- Job: the first gear of a small robot's drive, on the motor's shaft.
- Shaft: 2 mm, knurled at its end, reaching 9.4 mm from the motor's front face (the datum).
- Mating gear: acetal, 50 teeth, module 0.5, 20° pressure angle, profile shift −0.4, on a centre distance of 15 mm. Its ring lies between 3.6 and 6.9 mm from the datum, end play included.
- Ratio: 5:1.
- During assembly the motor, with this gear already on it, is pushed through a 6.25 mm hole.
- Torque: 6.7 mN m at stall. Speed: 8,500 rpm.
- It has to stay on its shaft without glue.
- Light grease, room temperature, 3,000 a year.

A ratio of 5:1 against 50 teeth means 10 teeth. So few teeth would be undercut at the root, so the profile is shifted outward by 0.4, which the mating gear's −0.4 balances on the 15 mm centres. Full tips would then measure 6.4 mm. They are cut to 6.1 mm so that the gear passes the 6.25 mm hole.

Stalled, a tooth carries 6.7 / 2.5 = 2.7 N. On the mating ring's 3 mm face that is about 2.7 / (3 × 0.5 × 0.3) = 6 MPa, little for nylon. PA6 also runs well against acetal, and it stretches over a press fit without cracking.

The bore is 1.96 mm, 0.04 mm tight on the shaft, with a lead-in at one end. About 1.1 mm of wall is left under the tooth roots. The 6 mm length ends flush with the shaft, covers the mating ring throughout its play and gives the bore more grip than 3 mm would.

CAD program (build123d, mm):

```python
"""Pinion. z = 0 is its end toward the motor, with the lead-in, 3.4 mm from the motor's front face; z points away from the motor."""

import math
from build123d import *

RIGHT, LEFT = SIDES = (-1, 1)


def polar(start, length, angle):
    return start[0] + length * math.cos(math.radians(angle)), start[1] + length * math.sin(math.radians(angle))


MODULE = 0.5
SMALL_TEETH = 10
PRESSURE = 20
SHIFT = 0.4
THINNING = 0.06
ROOT_R = 0.15
LEAD_IN = 0.3
PINION_W, PINION_BORE, PINION_TIP = 6, 1.96, 6.1  # pressed flush with the shaft's end; its tips pass through the 6.25 mm hole


def teeth(count, shift, tip_d):
    """Involute teeth, the first along +x."""
    pitch_r, alpha = MODULE * count / 2, math.radians(PRESSURE)
    base_r, root_r, tip_r = pitch_r * math.cos(alpha), pitch_r + MODULE * (shift - 1.25), tip_d / 2
    thickness = MODULE * (math.pi / 2 + 2 * shift * math.tan(alpha)) - THINNING
    foot_r = max(base_r, root_r + ROOT_R)

    def flank(r, middle, way):
        angle = math.acos(min(base_r / r, 1))
        half = thickness / 2 / pitch_r + math.tan(alpha) - alpha - math.tan(angle) + angle
        return polar((0, 0), r, middle + way * math.degrees(half))

    def root(middle, way):
        return flank(root_r, middle + way * math.degrees(ROOT_R / root_r), way)

    with BuildSketch() as outline:
        with BuildLine():
            for k in range(count):
                middle, after = 360 * k / count, 360 * (k + 1) / count
                for way in SIDES:
                    ThreePointArc(*[flank(r, middle, way) for r in (foot_r, (foot_r + tip_r) / 2, tip_r)])
                    if foot_r == base_r:
                        Line(flank(root_r + ROOT_R, middle, way), flank(foot_r, middle, way))
                    TangentArc(flank(root_r + ROOT_R, middle, way), root(middle, way), tangent=-Vector(flank(root_r, middle, way)))
                Line(flank(tip_r, middle, -1), flank(tip_r, middle, 1))
                Line(root(middle, 1), root(after, -1))
        make_face()
    return outline.sketch


def press_bore(d, length, *beyond):
    """A bore up from z = 0 with a lead-in. beyond: radius and height of the corners where it goes on."""
    with BuildPart() as bore:
        with BuildSketch(Plane.XZ):
            corners = [(d / 2 + LEAD_IN / 2, 0), (d / 2, LEAD_IN), (d / 2, length), *beyond]
            Polygon((0, 0), *corners, (0, corners[-1][1]), align=None)
        revolve(axis=Axis.Z)
    return bore.part


with BuildPart() as pinion:
    extrude(teeth(SMALL_TEETH, SHIFT, PINION_TIP), PINION_W)
    add(press_bore(PINION_BORE, PINION_W), mode=Mode.SUBTRACT)

result = pinion.part
```
